We need the movable rail of a circuit board holder, 300 a year. Datum: mid-length, the inner face toward the board, and the height of two guide rods at x = ±39 mm.

- Rods: each passes through a ball bush, 15 mm across and 24 long, with a 25 mm square flange on the rail's outer face and screws on a 17 mm square. Two rod locks pull against the inner face with M4 screws at x = ±22, z = 0.
- Board: up to 280 mm long. A 290 x 9 x 3 mm ledge on the inner face carries it at z = 48.4. The board is slid in by hand.
- A corner rest is set by an M4 screw anywhere from x = 35 to 127 on either side, at z = 35.5.
- A clamp cylinder sits outside at x = 0, with M3 screws at z = 10 and 29. It pushes with up to 60 N.
- An end stop goes on the −x end.

A base plate lies at z = −14, and over the rail the clamp's bar comes down to z = 51.2 on the thinnest board, 0.8 mm. Half of a 10 kg load may rest here.

Board support wants a long, shallow bar, while the bushes need depth only near the middle. So the outline is a 300 mm bar from z = 19 to 50.5, with a 104 mm wide foot down to z = −12.5, joined by 8 mm radii. That leaves 1.5 mm over the base plate and 0.7 mm under the clamp's bar. The top stands 2.1 mm above the ledge and so guides the board's edge. A 1 mm chamfer round the inner face leads the board in.

I mill it from 8 mm 6061 plate, which is thick enough for M3 and M4 threads right through and for M3 threads in the end face.

The bush holes are 15.5 mm for 15 mm bushes. Each bush then finds its own place on its rod before its four screws are tightened, so the hole spacing needn't match the rods exactly. Two slots, 103 x 6.5 mm, let the corner rest slide along its range.

The model, in CadQuery:

```python
"""Sliding rail. Heights here are 142 more than in the brief: the rods lie at z = 142."""

import cadquery as cq


def grid(first, second):
    return [(a, b) for a in first for b in second]


def pair(middle, half):
    return (middle - half, middle + half)


PITCH = {3: 0.5, 4: 0.7, 5: 0.8, 6: 1, 8: 1.25}
ROD_X = pair(0, 39)
ROD_Z = 142
RAIL_HALF, RAIL_T, RAIL_LOW, RAIL_TOP, RAIL_FOOT, RAIL_LEAD_IN = 150, 8, 161, 192.5, 52, 1
RAIL_SLOT, RAIL_SLOT_Z, RAIL_SLOT_W = (29, 132), 177.5, 6.5
BUSH_D = 15
BUSH_SIDE = 25
BUSH_SCREWS = grid(pair(0, 8.5), pair(0, 8.5))
LOCK_SCREW = -17
LEDGE_SCREWS = grid((-128, -65, 65, 128), [185.9])
END_STOP_SCREWS = grid([-RAIL_T / 2], (178, 186))
CYLINDER_SCREWS = grid([0], (152, 171))


def tapped(body, plane, spots, m, depth):
    """Blind threads; the tap drill goes two pitches deeper."""
    return (
        body.copyWorkplane(plane)
        .pushPoints(spots).circle(m / 2).cutBlind(depth)
        .pushPoints(spots).circle((m - PITCH[m]) / 2).cutBlind(depth + 2 * PITCH[m])
    )


def about(places, spots):
    return [(x + u, y + v) for x, y in places for u, v in spots]


def board_rail(foot_z):
    return (
        cq.Workplane("XZ")
        .moveTo(0, (RAIL_LOW + RAIL_TOP) / 2)
        .rect(2 * RAIL_HALF, RAIL_TOP - RAIL_LOW)
        .extrude(RAIL_T)
        .edges("|Y").fillet(1.5)
        .moveTo(0, (foot_z + RAIL_LOW) / 2)
        .rect(2 * RAIL_FOOT, RAIL_LOW - foot_z)
        .extrude(RAIL_T)
        .edges(cq.selectors.BoxSelector(
            (-RAIL_FOOT - 1, -RAIL_T, RAIL_LOW - 1), (RAIL_FOOT + 1, 0, RAIL_LOW + 1)
        ))
        .fillet(8)
        .faces(">Y").edges().chamfer(RAIL_LEAD_IN)  # leads the board in
        .copyWorkplane(cq.Workplane("XZ"))
        .pushPoints(grid(pair(0, sum(RAIL_SLOT) / 2), [RAIL_SLOT_Z]))
        .slot2D(RAIL_SLOT[1] - RAIL_SLOT[0], RAIL_SLOT_W)
        .cutBlind(RAIL_T)
        .pushPoints(LEDGE_SCREWS + CYLINDER_SCREWS).circle(3 / 2).cutBlind(RAIL_T)
    )


rail = (
    board_rail(ROD_Z - BUSH_SIDE / 2)
    # each bush finds its place on its rod
    .pushPoints(grid(ROD_X, [ROD_Z])).circle((BUSH_D + 0.5) / 2).cutBlind(RAIL_T)
    .pushPoints(grid(pair(0, ROD_X[1] + LOCK_SCREW), [ROD_Z])).circle(4 / 2).cutBlind(RAIL_T)
    .pushPoints(about(grid(ROD_X, [ROD_Z]), BUSH_SCREWS)).circle(3 / 2).cutBlind(RAIL_T)
)
rail = tapped(rail, cq.Workplane("YZ", origin=(-RAIL_HALF, 0, 0)), END_STOP_SCREWS, 3, 8)

result = rail
```
